The 1.5 mm sheet floor of a switchgear cabinet has three cable windows, each 540 mm long, and the strips left between them, 42 and 67 mm wide, each need a stiffener underneath. From the cabinet's middle and the floor's underside, the frame offers a supporting edge 17 mm down at ±445 mm, while its upper lips, directly under the floor, end at ±462 mm; in the narrower strip two rows of 5.5 mm screws come through the floor, 22 mm apart. The stiffener works against foam gaskets that are squeezed from 5 to 3.6 mm round the windows, in a dusty, splashed plant room, and 600 are needed a year.

A strip of thin floor needs height under it, and there are 17 mm between the floor and the frame's supporting edge. I use all of them: an angle with a web 17 mm high, whose ends stand on that edge and pass weight on the floor to the frame. The foam's push stays in the floor, since the screws that squeeze it pull the same strip up; the web keeps the strip straight between them.

The web alone has 1.5 × 17³ / 12 = 614 mm⁴, against 42 × 1.5³ / 12 = 12 mm⁴ for the bare strip of floor.

The foot is 15 mm wide. Between the two rows of screws 22 − 5.5 = 16.5 mm are free, so it passes with 0.75 mm on each side and can be spot welded to the floor. The length of 923 mm leaves 0.5 mm to the frame's upper lip at each end.

It is laser cut from 1.5 mm galvanised DX51D, like the floor it is welded to, and needs one fold.

The model, in build123d:

```python
"""Floor strap. Stiffens the floor between two windows; its ends stand on the frame's supporting edges.

y runs down from the floor's underside, and z along the strap from the cabinet's middle.
"""

from build123d import *

SHEET = 1.5
FRAME_X = 490
PROFILE = 45
LIP = 28
RIB_FOOT = 15


def span(size, middle=0):
    return middle - size / 2, middle + size / 2


def folded(line, thickness, z, radius=None, plane=Plane.XY):
    """Sheet folded along a middle line, with bends of that inside radius, between two heights."""
    radius = radius or thickness
    points = [Vector(*p) for p in line]
    ways = [(b - a).normalized() for a, b in zip(points, points[1:])]
    normals = [Vector(-w.Y, w.X) for w in ways]
    mitres = [normals[0], *[(a + b) / (1 + a.dot(b)) for a, b in zip(normals, normals[1:])], normals[-1]]
    left, right = ([p + m * (side * thickness / 2) for p, m in zip(points, mitres)] for side in (1, -1))
    with BuildSketch(plane.offset(z[0])) as section:
        Polygon(*right, *left[::-1], align=None)
        for k in range(1, len(points) - 1):
            inner, outer = (left[k], right[k]) if ways[k - 1].cross(ways[k]).Z > 0 else (right[k], left[k])
            fillet(section.vertices().sort_by_distance(inner)[0], radius)
            fillet(section.vertices().sort_by_distance(outer)[0], radius + thickness)
    extrude(section.sketch, z[1] - z[0], dir=plane.z_dir)


def rib(depth, z):
    """An angle with its heel on the z axis. The foot, along x, is spot welded to a sheet; the web stands along y."""
    folded([(RIB_FOOT, SHEET / 2), (SHEET / 2, SHEET / 2), (SHEET / 2, depth)], SHEET, z)


with BuildPart() as strap:
    rib(PROFILE - LIP, span(2 * (FRAME_X - LIP) - 1))

result = strap.part
```
